- Joins a stove's narrow waist to its wide cooking top and leads the smoke between them. One per stove, 2,000 a year.
- Datum: centre of the lower joint, z up.
- Lower neighbour: round waist, 117 mm outside and 112 mm inside radius. Two 6 mm lugs inside it at x = ±97, upper faces at z = 0, for M6 screws.
- Upper neighbour: flat plate at z = 86, flat underneath out to 179 mm radius, with M6 countersunk screws at x = ±148. Round its lid hole a ring of 100 mm radius, centred at y = -58, hangs 4 mm below the flat; at the back its flue opening reaches 168 mm from the centre.
- Both joints are sealed with fire cement.
- A grate 140 mm wide and 193 mm long must pass through endwise when it is renewed.
- Carries the top, the flue parts and a 20 kg pot; smoke at up to 400 °C.

A flared ring that opens one way suits sand casting: rim up, one core, 5 mm walls in grey iron. It widens from 117 mm radius to a rim of 178 mm, just inside the plate's flat.

Both joints have to hold cement. At the foot, a lip hangs 4 mm into the waist with 1.5 mm of clearance; it is cut away over a 34 mm band so that it misses the lugs. The rim is 14 mm wide and 8 mm thick, with a channel 5 mm wide and 4 mm deep that keeps the cement in place while the plate is lowered. The rim's inner edge, at 164 mm radius, clears the ring round the lid hole by 6 mm. At the back the flue opening bares up to 4 mm of the rim and ends just short of the channel, which starts at 168.5 mm. Castings a little off size can bare the channel's edge there; the rest of the channel and the 4.5 mm of rim outside it still seal.

The screws pass through 6 mm lugs inside the wall, drilled 6.6 mm. The lower pair leaves 174 mm between its tips, so the 140 mm grate passes. Two screws at each joint only hold the parts together; sealing is left to the cement.

The model, in FreeCAD:

```python
"""Neck."""

import math

import FreeCAD as App
import Part
from FreeCAD import Vector

WALL, LUG_T, DRAFT = 5, 6, 2  # iron wall, bolting lugs, draft in degrees
M6_HOLE = 6.6
NECK_H = 86
WAIST_R = 117
WAIST_BOLT_R = 97
NECK_ROWS = [(WAIST_R, 0), (118.5, 16), (170, 71), (177, NECK_H)]
NECK_RIM_R, NECK_RIM_W, NECK_RIM_T, CHANNEL_W, CHANNEL_H = 178, 14, 8, 5, 4  # a channel in the rim holds the fire cement
TOP_BOLT_R = 148

ORIGIN, UP = Vector(0, 0, 0), Vector(0, 0, 1)


def across(r):
    return [(-r, 0), (r, 0)]


def turned(points, rounds=()):
    """A ring about z from its (r, z) corners; rounds lists (corner, radius)."""
    corners = [Vector(r, 0, z) for r, z in points]
    ends = [(p, p) for p in corners]  # where the outline reaches and leaves each corner
    edges = []
    for corner, radius in rounds:
        p = corners[corner]
        back = (corners[corner - 1] - p).normalize()
        ahead = (corners[(corner + 1) % len(corners)] - p).normalize()
        half = back.getAngle(ahead) / 2
        start = p + back * (radius / math.tan(half))
        end = p + ahead * (radius / math.tan(half))
        middle = p + (back + ahead).normalize() * (radius / math.sin(half) - radius)
        edges.append(Part.Arc(start, middle, end).toShape())
        ends[corner] = (start, end)
    for i in range(len(corners)):
        edges.append(Part.makeLine(ends[i - 1][1], ends[i][0]))
    profile = Part.Face(Part.Wire(Part.sortEdges(edges)[0]))
    return profile.revolve(ORIGIN, UP, 360)


def inner_lugs(r, wall_r, z):
    """Two bolting lugs that reach in from a wall, with their upper faces at z."""
    low = z - LUG_T
    inset = LUG_T * math.tan(math.radians(DRAFT))
    flare = math.atan2(14 - 10, wall_r - r)
    foot = Vector(r + inset * math.sin(flare), 10 - inset * math.cos(flare), low)
    low_y = 14 - inset / math.cos(flare)

    # the drafted nose, and the small cone where it meets each flank
    slant = Part.makeLine(Vector(r, 10, z), Vector(r, 10 - inset, low))
    nose = slant.revolve(Vector(r, 0, 0), UP, 180)
    corner = slant.revolve(Vector(r, 10, 0), UP, math.degrees(flare))

    def flat(*points):
        return Part.Face(Part.makePolygon([*points, points[0]]))

    flank = flat(Vector(r, 10, z), foot, Vector(wall_r, low_y, low), Vector(wall_r, 14, z))
    back = flat(Vector(wall_r, 14, z), Vector(wall_r, low_y, low), Vector(wall_r, -low_y, low), Vector(wall_r, -14, z))
    sides = [nose, corner, flank, back]
    sides += [face.mirror(ORIGIN, Vector(0, 1, 0)) for face in (corner, flank)]

    caps = []
    for level in (z, low):
        outline = [
            edge
            for face in sides
            for edge in face.Edges
            if not edge.Degenerated and all(abs(v.Z - level) < 1e-6 for v in edge.Vertexes)
        ]
        caps.append(Part.Face(Part.Wire(Part.sortEdges(outline)[0])))

    lug = Part.makeSolid(Part.Shell(sides + caps))
    return [lug, lug.rotated(ORIGIN, UP, 180)]


def neck_body(inset):
    wall = [(r - k * inset, z + lift * inset) for (r, z), k, lift in zip(NECK_ROWS, (1, 1, 0.8, 1.15), (0, 0.4, 0.6, 0))]
    return turned([*wall, (0, NECK_H), (0, 0)], [(1, 30 + inset), (2, 50 - inset)])


def make_neck():
    lip = WAIST_R - WALL - 1.5
    inner, middle, under, half = NECK_RIM_R - NECK_RIM_W, NECK_RIM_R - NECK_RIM_W / 2, NECK_H - NECK_RIM_T, CHANNEL_W / 2

    neck = turned([(lip - WALL, LUG_T), (lip - WALL, -4), (lip - 0.5, -4), (lip, 0), (WAIST_R - 2, 0), (WAIST_R - 2, 2 * LUG_T)])  # lip
    neck = neck.cut(Part.makeBox(2 * WAIST_R, 34, LUG_T, Vector(-WAIST_R, -17, -LUG_T)))
    neck = neck.fuse(neck_body(0).cut(neck_body(WALL)))

    rim = turned([(inner, NECK_H), (NECK_RIM_R, NECK_H), (NECK_RIM_R - 0.2, under), (middle, under), (inner, under - NECK_RIM_T)])
    channel = turned(
        [(middle - half, NECK_H), (middle + half, NECK_H), (middle + half - 0.3, NECK_H - CHANNEL_H), (middle - half + 0.3, NECK_H - CHANNEL_H)],
        [(2, 2), (3, 2)],
    )
    neck = neck.fuse(rim).cut(channel).removeSplitter()

    neck = neck.fuse(inner_lugs(WAIST_BOLT_R, WAIST_R - 3, LUG_T))
    neck = neck.fuse(inner_lugs(TOP_BOLT_R, inner + 2, NECK_H))
    for r, z in ((WAIST_BOLT_R, LUG_T), (TOP_BOLT_R, NECK_H)):
        holes = [Part.makeCylinder(M6_HOLE / 2, LUG_T, Vector(x, y, z - LUG_T)) for x, y in across(r)]
        neck = neck.cut(holes)
    return neck.removeSplitter()


result = make_neck()
Part.show(result)
```
